Design the tube that pushes a disposable tip off a pipette's barrel. Heights are in mm above the seated tip's rim, on the barrel axis.

- **Tip:** rim 8.6 across, mouth 7.4. Rest 0.5 above it; the stroke is 6 down, with up to 25 N.
- **Barrel inside:** 7.7 across at 4, widening evenly to 8.8 at 65.5, then 11.0 at 68 and 11.4 at 92.5, where a 15 mm step begins.
- **Collar that drives it:** M16 x 1 internal thread from 84.5 to 92.5. Below this, from 80.5, a 14.3 bore has 20 scallops, each 1.6 wide and 0.4 deep.
- **Adjustment:** other tips seat up to 1.5 higher or lower. Gloved fingers must shift the end 2 each way without tools, and the setting must stay, with no rattle. Aim for about 60 N mm at each click.
- **Care:** wiped with 70% ethanol, autoclaved at 121 °C.
- **Quantity:** 30,000 a year.

One PVDF moulding does the pushing, the height setting and the clicking. PVDF withstands the autoclave and ethanol, and is springy enough for tongues moulded in the wall.

The tube is 90 mm long and follows the barrel, about 0.1 mm clear of its slim part. Its end is bored 7.9 mm, so it passes the barrel yet covers a ring 0.37 mm wide on the tip's rim. The lower wall is 0.8 mm thick: 25 N on 22 mm² is only 1.1 MPa.

A 4 mm thread band in the collar's 8 mm of thread gives the 2 mm each way. Sixteen notches round the shoulder give gloved fingers a hold.

Two tongues, 4.5 mm wide and 4.9 mm long, each carry a ridge with sloping flanks. At rest it presses on both edges of a scallop, which removes the play. Over a land it bends in by about 0.2 mm, straining the tongue by an estimated 1.5%, still to be tested. Mould scatter can use up the small preload, so the ridges' steel is cut last.

The part in FreeCAD (millimetres):

```python
"""Ejector sleeve.

The _z values set at the top are heights above the tip's orifice, 76 below its rim.
The solid's origin is on the axis at the sleeve's lower end, at rest 0.5 above the rim.
"""

import FreeCAD as App
import Part
from FreeCAD import Vector
from math import radians, sin, tan

draft = 0.5
lean = tan(radians(draft))
tip_h = 76
adjust = 2
sleeve_z = tip_h + 0.5
shoulder_z = 135
collar_z = 156.5
notches = 16
sleeve_d = 16
band_z = 162.5
band_h = 4
tongue_z, tongue_w, slit = 157.6, 4.5, 0.9
ridge_r, ridge_w, ridge_h, ridge_flank = 7.35, 1.1, 0.7, 35  # the tongues' click ridges, drawn free


def profile(points, base=0):
    """Half section through (radius, height) points; a third number rounds that corner."""
    corners = [Vector(r, 0, z - base) for r, z, *_ in points]
    edges, ends = [], []
    for i, corner in enumerate(corners):
        start = end = corner
        if len(points[i]) == 3:
            radius = points[i][2]
            back = (corners[i - 1] - corner).normalize()
            ahead = (corners[(i + 1) % len(corners)] - corner).normalize()
            half = back.getAngle(ahead) / 2
            start = corner + back * (radius / tan(half))
            end = corner + ahead * (radius / tan(half))
            middle = corner + (back + ahead).normalize() * (radius / sin(half) - radius)
            edges.append(Part.Arc(start, middle, end).toShape())
        ends.append((start, end))
    for (_, a), (b, _) in zip(ends, ends[1:] + ends[:1]):
        edges.append(Part.makeLine(a, b))
    return Part.Face(Part.Wire(Part.sortEdges(edges)[0]))


def square(x, z, side):
    """Square outline across the X axis, centred at height z."""
    s = side / 2
    return Part.makePolygon([Vector(x, -s, z - s), Vector(x, s, z - s), Vector(x, s, z + s),
                             Vector(x, -s, z + s), Vector(x, -s, z - s)])


top, neck_r, ridge_base = band_z + band_h, 6.95, ridge_w + 2 * ridge_h / tan(radians(ridge_flank))
sleeve = profile([
    (3.93, sleeve_z), (4.75, sleeve_z, 0.3), (4.75 + 58.5 * lean, shoulder_z, 1.5), (neck_r - 25 * lean, shoulder_z + 2.3, 3),
    (neck_r, band_z), (sleeve_d / 2, band_z), (sleeve_d / 2, top), (5.8 + 27 * lean, top),
    (5.8, shoulder_z + 4.5), (3.93 + 60 * lean, shoulder_z + 1)], sleeve_z).revolve(Vector(0, 0, 0), Vector(0, 0, 1), 360)

notch = Part.makeCylinder(0.65, 6, Vector(0, 0, -3))
notch.rotate(Vector(0, 0, 0), Vector(0, 1, 0), 14)
notch.translate(Vector(6.75, 0, shoulder_z + 2.3 - sleeve_z))
sleeve = sleeve.cut([notch.rotated(Vector(0, 0, 0), Vector(0, 0, 1), i * 360 / notches) for i in range(notches)])

# Two spring tongues, each with a ridge that presses on both edges of a scallop in the collar
ridge_z = collar_z + adjust - sleeve_z
ridge = Part.makeLoft([square(ridge_r - ridge_h, ridge_z, ridge_base), square(ridge_r, ridge_z, ridge_w)], True, True)
sleeve = sleeve.fuse([ridge, ridge.mirror(Vector(0, 0, 0), Vector(1, 0, 0))]).removeSplitter()

slot_w = tongue_w + 2 * slit
slot = Part.makeBox(2 * sleeve_d, slot_w, band_z - tongue_z + slit,
                    Vector(-sleeve_d, -slot_w / 2, tongue_z - slit - sleeve_z))
tongue = Part.makeBox(2 * sleeve_d, tongue_w, band_z - tongue_z,
                      Vector(-sleeve_d, -tongue_w / 2, tongue_z - sleeve_z))
sleeve = sleeve.cut(slot.cut(tongue)).removeSplitter()

result = sleeve
Part.show(result)
```
